The main plate of a vacuum pot's lid carries 101 kPa from above, 28.6 kN in all. Datum is its centre. It rests on a soft gasket covering diameters 582 to 618 mm, which needs a flat, smooth face. On top, a steel stiffening ring 8 mm thick, 390 mm bore and 535 mm outside, is welded to it. Inside that ring sits a window: its flat seal covers diameters 290 to 310 mm, and its holder is pulled down by eight M6 screws from below on a radius of 167 mm, the first 22.5 degrees off the centreline. These screws stand outside the window's seal, so a bonded seal of 10 mm diameter under each head closes its hole against the plate's underside. The user needs at least 200 mm of clear view. A steel air nipple with a 20 mm spigot passes through 232 mm behind the centre and is welded in. Resin fumes below. 300 a year.

Welding a ring onto a large plate will warp it, and that decides the sequence. The disc is laser cut from 8 mm S355, welded, stress relieved and pressed flat. Only then is its underside faced, 1 mm deep from 570 mm diameter outward, to give the gasket a true land. At 635 mm across, the disc overhangs the gasket by about 9 mm all round. The 230 mm opening gives the view and leaves 30 mm of steel inside the window seal. With the ring attached I estimate 120 MPa under full vacuum, a third of yield, to be checked on the first lid. The 20.3 mm nipple hole is cut with the blank. The eight 6.6 mm screw holes are drilled after welding, so distortion doesn't shift them. Powder coat protects the steel from the fumes.

The model, in FreeCAD:

```python
"""Lid disc."""

import math

import FreeCAD as App
import Part
from FreeCAD import Vector

PLATE = 8
LID_D, OPENING_D = 635, 230
LAND_BORE, LAND_DEPTH = 570, 1  # sealing land, faced when the welded lid has been pressed flat
PORT_Y = 232
SCREWS = 8
SCREW_R = 167
SCREW_HOLE = 6.6
PORT_HOLE = 20.3
SCREW_ANGLES = [math.radians((i + 0.5) * 360 / SCREWS) for i in range(SCREWS)]
SCREW_PLACES = [Vector(SCREW_R * math.cos(a), SCREW_R * math.sin(a), 0) for a in SCREW_ANGLES]


def disc(d, thickness, bore):
    part = Part.makeCylinder(d / 2, thickness)
    return part.cut(Part.makeCylinder(bore / 2, thickness))


def lid_blank():
    lid = disc(LID_D, PLATE, OPENING_D)
    return lid.cut(Part.makeCylinder(PORT_HOLE / 2, PLATE, Vector(0, PORT_Y, 0)))


lid = lid_blank()
lid = lid.cut(disc(LID_D, LAND_DEPTH, LAND_BORE))
for place in SCREW_PLACES:
    lid = lid.cut(Part.makeCylinder(SCREW_HOLE / 2, PLATE, place))

result = lid.removeSplitter()
Part.show(result)
```
